This part joins a mower's plastic blade disc to its motor shaft, at 2,400 rpm. Datum: shaft axis; z 0 is the blades' underside, up positive, mm.

- Shaft: 7.96 in diameter, 6.95 over its flat, from z 3.5 up to a shoulder of 11 diameter at z 21.5; an M5 thread in its end, with a washer of 15.
- Disc: 3 thick at its middle, underside at z 3; centre hole 16.1; four holes of 4.5 on a 14 radius.
- Above: a fixed hole of 22 from z 21; four screw heads round it, down to z 18.8, no nearer the axis than 15.
- Torque: 0.6 N m at most. The mower's weight, 125 N, may push up on the disc.
- Wet grass; the disc must run true and come off for service.
- 15,000 a year.

Running true comes first. The bore can't be turned, because of its flat, so it is broached first; spigot, disc seat and the neck's top face are then turned in one clamping, on a mandrel in that bore. Aluminium does not rust in wet grass and holds a thread better than the disc's plastic would.

The bore has a flat to match the shaft. Over 18 mm of length, 0.6 N m presses on it with about 14 MPa, which is light for this alloy.

A spigot of 15.9 centres the disc in its 16.1 hole. It is 3 long, as thick as the disc, so the M5 screw's washer clamps the hub against the shaft's shoulder and the disc can come off by itself.

The flange, 40 × 7, carries four M4 threads on the 14 radius, with 7 mm of engagement. Its top lies at z 13, well under the fixed screw heads. From there a neck of 20 rises between the heads into the 22 mm hole and meets the shoulder at z 21.5.

The part in CadQuery (millimetres):

```python
"""Disc hub."""

import math
import cadquery as cq

WALL = 3
HUB_Z, HUB_D, HUB_T, HUB_NECK, HUB_SPIGOT, HUB_SCREW_R, SPINDLE_D, SPINDLE_FLAT = (3, 21.5), 40, 7, 20, 16, 14, 8, 7


def turned(profile):
    """A solid of revolution about z from corners r, z."""
    return cq.Workplane("XZ").polyline(profile).close().revolve(360, (0, 0, 0), (0, 1, 0))


def d_bore(d, over_flat, z0, z1):
    """A bore with a flat toward +y."""
    y = over_flat - d / 2
    x = math.sqrt((d / 2) ** 2 - y**2)
    return (
        cq.Workplane("XY", origin=(0, 0, z0))
        .moveTo(-x, y)
        .threePointArc((0, -d / 2), (x, y))
        .close()
        .extrude(z1 - z0)
    )


low, top = HUB_Z
face, r, spigot, neck = low + WALL, HUB_D / 2, HUB_SPIGOT / 2 - 0.05, HUB_NECK / 2

hub = turned([
    (0, low), (spigot - 0.4, low), (spigot, low + 0.4), (spigot, face),
    (r - 0.4, face), (r, face + 0.4), (r, face + HUB_T - 0.4), (r - 0.4, face + HUB_T),
    (neck, face + HUB_T), (neck, top - 0.4), (neck - 0.4, top), (0, top),
])
screws = cq.Workplane("XY").polarArray(HUB_SCREW_R, 45, 360, 4).circle(4 / 2).extrude(top)

result = hub.cut(d_bore(SPINDLE_D, SPINDLE_FLAT, 0, top + 1)).cut(screws)
```
